One shaft drives all four legs of a walking toy through a gear in the middle and a crank at each end.

Datum: the gearbox's middle, z to the right.
- Bearings, 3.1 mm holes: z −6.2 to −3.0, and 4.8 to 6.2.
- Gear: bore 3.34 mm, z −1.8 to 4.6. It is pressed on from the right and must end up exactly there.
- Cranks: each bore is 2.97 mm with a flat 0.9 mm off the axis, and starts at z = ±6.4. The two must stand half a turn apart, without a jig.
- The leg carriers close off the ends at z = ±14.5.

It turns at about 90 rpm. A clutch limits the torque to 28 mN·m. If a child holds a leg, a crank takes 22 N in mid-stroke, and more near the stroke's ends, at 11.6 mm from the middle. Greased, indoors, 200,000 a year.

The held leg sizes this shaft. 22 N acts 5.2 mm outside the place where the flat begins, so it bends the shaft by 114 N·mm. The flatted 3 mm section has a modulus of about 1.8 mm³, which gives some 63 MPa. Steel C10C carries that with room for the harder push near the stroke's ends, and it heads well from wire.

The gear's seat is 3.4 mm, the wire's own size, and is knurled. The 3 mm end passes freely through the gear's bore, so only the seat itself grips. A collar, 4.6 mm across and 1 mm thick, stops the gear at z = −1.8. Its other face leaves 0.2 mm to the left bearing.

Each end has a flat from z = ±6.4 outward, on opposite sides. The flats set the cranks half a turn apart, and the shoulders where they begin stop the cranks. The shaft is 27 mm long, with chamfered ends, and stays 1 mm clear of the carriers. It is nickel plated.

The model, in FreeCAD:

```python
"""Crank shaft. The gear passes the end freely, and is pressed on a knurl up to the collar. Opposite flats set the cranks half a turn apart, and their shoulders stop them."""

import FreeCAD as App
import Part
from FreeCAD import Vector

PLAY = 0.2
LEAD_IN = 0.3
GEAR_TO = 4.6
SHAFT_D = 3
SHAFT_L = 27
SHAFT_FLAT = 0.9
GEAR_SEAT_D = 3.4
SHAFT_COLLAR = (4.6, 1)
CASE_SEAT = 3
LINK_FROM = 6.4
GEAR_SHOULDER = PLAY + SHAFT_COLLAR[1] - CASE_SEAT


def span(middle, width):
    return middle - width / 2, middle + width / 2


def block(xs, ys, zs):
    return Part.makeBox(*(abs(b - a) for a, b in (xs, ys, zs)), Vector(min(xs), min(ys), min(zs)))


def turned(steps):
    """A shaft from its outline: radius and place along z."""
    points = [Vector(r, 0, z) for r, z in steps]
    outline = Part.Face(Part.makePolygon(points + points[:1]))
    return outline.revolve(Vector(0, 0, 0), Vector(0, 0, 1), 360)


def shaft_outline():
    r, seat, collar, end, back = SHAFT_D / 2, GEAR_SEAT_D / 2, SHAFT_COLLAR[0] / 2, SHAFT_L / 2, PLAY - CASE_SEAT
    return [(0, -end), (r - LEAD_IN, -end), (r, LEAD_IN - end), (r, back), (collar, back), (collar, GEAR_SHOULDER), (seat, GEAR_SHOULDER),
            (seat, GEAR_TO - 2 * PLAY), (r, GEAR_TO), (r, end - LEAD_IN), (r - LEAD_IN, end), (0, end)]


shaft = turned(shaft_outline())
for side in (1, -1):
    shaft = shaft.cut(block((-side * SHAFT_FLAT, -side * SHAFT_D), span(0, SHAFT_D), (side * LINK_FROM, side * SHAFT_L)))

result = shaft
Part.show(result)
```
